The hand control of a powered wheelchair has to stand beside and ahead of the seat rail. Design the bar that carries it: 40 a year, painted or otherwise protected for outdoor use.

All in one level plane, x forward from the rail clamp's axis, y outward from the chair's middle:
- The rail clamp grips the bar from y = 190 to 210, at x = 0. The bar lies crosswise there.
- The control's holder grips it from x = 36 to 48, at y = 270. The bar points forward there.
- Both clamps are bored 20.25 mm, split, and closed by an M6 screw. The user slides and turns the bar to adjust it.

A hand leaning on the control presses down with 100 N at x = 125, y = 270.

The two clamps ask for a round 20 mm bar with one right-angle bend. I choose S235 steel tube with a 1.5 mm wall: it bends cold, and the split clamps grip it again and again without denting it as they would soft aluminium. Mild steel rusts outdoors, so the bar is painted; a coat of up to 0.1 mm still enters the 20.25 mm bores.

The lean twists the bar by 12.5 N m at the rail clamp and bends it by 6 N m. Together that is about 33 MPa, far below the 235 MPa yield, so the wall could be thinner for strength alone.

The bend's centreline radius is 35 mm. It ends at x = 35, just before the holder, so the holder sits on straight tube. On the other leg the tube is straight from y = 186 to 235, which leaves 25 mm outside the clamp to slide inward. The forward leg runs on to x = 162.

The model, in FreeCAD:

```python
"""Control bar. Origin and x are the brief's, but y is negative outward; z is up from the bar's axis."""

import FreeCAD as App
import Part
from FreeCAD import Vector

BAR_D = 20
BAR_WALL = 1.5
BAR_BEND = 35
BAR_Y = -270
BAR_LENGTH = 162
BAR_ROOT = -186


def bent_rod(radius):
    """A solid rod along the bar's axis, from its root through the bend to its end."""
    bend_y = BAR_Y + BAR_BEND
    root = Part.makeCylinder(radius, BAR_ROOT - bend_y, Vector(0, BAR_ROOT, 0), Vector(0, -1, 0))
    disc = Part.Face(Part.Wire(Part.makeCircle(radius, Vector(0, bend_y, 0), Vector(0, -1, 0))))
    bend = disc.revolve(Vector(BAR_BEND, bend_y, 0), Vector(0, 0, 1), 90)
    grip = Part.makeCylinder(radius, BAR_LENGTH - BAR_BEND, Vector(BAR_BEND, BAR_Y, 0), Vector(1, 0, 0))
    return root.multiFuse([bend, grip]).removeSplitter()


bar = bent_rod(BAR_D / 2).cut(bent_rod(BAR_D / 2 - BAR_WALL))

result = bar.removeSplitter()
Part.show(result)
```
